- Couples a plain shaft end to a cardan shaft that drives one end of a gantry bridge.
- Datum: the shaft's shoulder, z along the axis.
- Shaft: 32 mm diameter, 54 mm long, no key.
- Cardan flange: 90 mm diameter, its face at z = 55, with a 47 mm pilot recess 2.5 mm deep and four M8 screws on a 74.5 mm circle, entering from the cardan's side.
- Torque: 160 N m peak, reversing; 255 N m if one end of the bridge takes the whole drive force.
- No play. The fitter must be able to turn it on the shaft to any angle, then lock it with hand tools.
- 80 a year, for a hot shop.

Free angle and no play rule out a key, so the hub grips by friction. It is turned from C45 bar, with the 32 H7 bore and the 47 mm pilot kept true to each other.

The hub is 64 mm in diameter. A 5 mm slit opens one side lengthwise, and a 4 mm cross slit, from z = 37.5, frees this part from the flange. The flange therefore stays round and flat when the hub closes. Two M8 screws cross the slit at z = 10 and 28. Their axes lie 22.5 mm from the shaft's, so their clearance holes pass 2 mm outside the bore and the heads still seat within the hub. In class 12.9 at 40 N m I estimate a grip of 330 N m against the 255 N m needed; the first pair is to be tested.

The flange is 12 mm thick and tapped for the cardan's screws. The finish is blackening, which keeps the bore to size.

The part in build123d (millimetres):

```python
"""Companion flange. A slit hub without play: two M8 of class 12.9 at 40 N m hold an estimated 330 N m. Slackened, it turns on the shaft, so that the bridge can be squared."""

import math
from build123d import *

CLEAR = {5: 5.5, 6: 6.6, 8: 9, 10: 11, 12: 13.5, 16: 17.5, 20: 24}
FIT = 0.02
SHAFT_D = 32
COMPANION, CLAMP_D, CLAMP_SLIT, CROSS_SLIT = 55, 64, 5, (37.5, 4, -6)  # the cross slit's start, width and floor
CLAMP_SCREWS = [(22.5, 12, z) for z in (10, 28)]  # seats of their heads
COMPANION_FLANGE, COMPANION_PCD, COMPANION_PILOT = (90, 12), 74.5, (47, 2)  # DIN cardan flange, size 90
COUNTERBORE = {6: (11, 6.5), 8: (14, 9)}
UP, DOWN = (Align.CENTER, Align.CENTER, Align.MIN), (Align.CENTER, Align.CENTER, Align.MAX)


def grid(dx, dy, x=0, y=0):
    return [(x + i * dx / 2, y + j * dy / 2) for i in (-1, 1) for j in (-1, 1)]


def square_on(circle):
    return grid(circle / math.sqrt(2), circle / math.sqrt(2))


def frame(origin, z=(0, 0, 1), x=None):
    return Location(Plane(origin, x_dir=x or ((0, 0, 1) if z[0] else (1, 0, 0)), z_dir=z))


def holes(d, spots, face=Location(), depth=None):
    """Holes from a face inward, or right through."""
    with Locations(*[face * Pos(*spot) for spot in spots]):
        if depth:
            Cylinder(d / 2, depth, align=DOWN, mode=Mode.SUBTRACT)
        else:
            Hole(d / 2)


def turned(points):
    """A ring or shaft about z through (radius, z)."""
    with BuildSketch(Plane.XZ) as outline:
        Polygon(*points, align=None)
    revolve(outline.sketch, Axis.Z)


def rod(d, start, end, at=Location(), mode=Mode.ADD):
    with Locations(at * Pos(0, 0, min(start, end))):
        Cylinder(d / 2, abs(end - start), align=UP, mode=mode)


def block(size, at, corner=0, mode=Mode.ADD):
    """A box that stands on a point, with its upright edges chamfered."""
    with BuildSketch(Plane(at)) as outline:
        Rectangle(*size[:2])
        if corner:
            chamfer(outline.vertices(), corner)
    extrude(outline.sketch, size[2], mode=mode)


def slab(x, y, z, mode=Mode.ADD):
    """A box between two values on each axis."""
    block((x[1] - x[0], y[1] - y[0], z[1] - z[0]), (sum(x) / 2, sum(y) / 2, z[0]), mode=mode)


CLAMP_SEATS = [frame(spot, (0, 1, 0)) for spot in CLAMP_SCREWS]

bore, hub, rim, back = SHAFT_D / 2, CLAMP_D / 2, COMPANION_FLANGE[0] / 2, COMPANION - COMPANION_FLANGE[1]
pilot, tip, (start, width, floor) = (COMPANION_PILOT[0] - FIT) / 2, COMPANION + COMPANION_PILOT[1], CROSS_SLIT
with BuildPart() as part:
    turned([(bore + 0.5, 0), (hub - 1, 0), (hub, 1), (hub, back), (rim, back), (rim, COMPANION), (pilot, COMPANION), (pilot, tip - 0.5), (pilot - 0.5, tip), (bore, tip), (bore, 0.5)])
    holes(8, square_on(COMPANION_PCD), Pos(0, 0, COMPANION), COMPANION_FLANGE[1])
    slab((floor, rim), (-rim, rim), (start, start + width), Mode.SUBTRACT)
    slab((0, rim), (-CLAMP_SLIT / 2, CLAMP_SLIT / 2), (0, start), Mode.SUBTRACT)
    for seat in CLAMP_SEATS:
        for d, low, high in ((COUNTERBORE[8][0], 0, hub), (CLEAR[8], -seat.position.Y, 0), (8, -CLAMP_D, 0)):
            rod(d, low, high, seat, Mode.SUBTRACT)

result = part.part
```
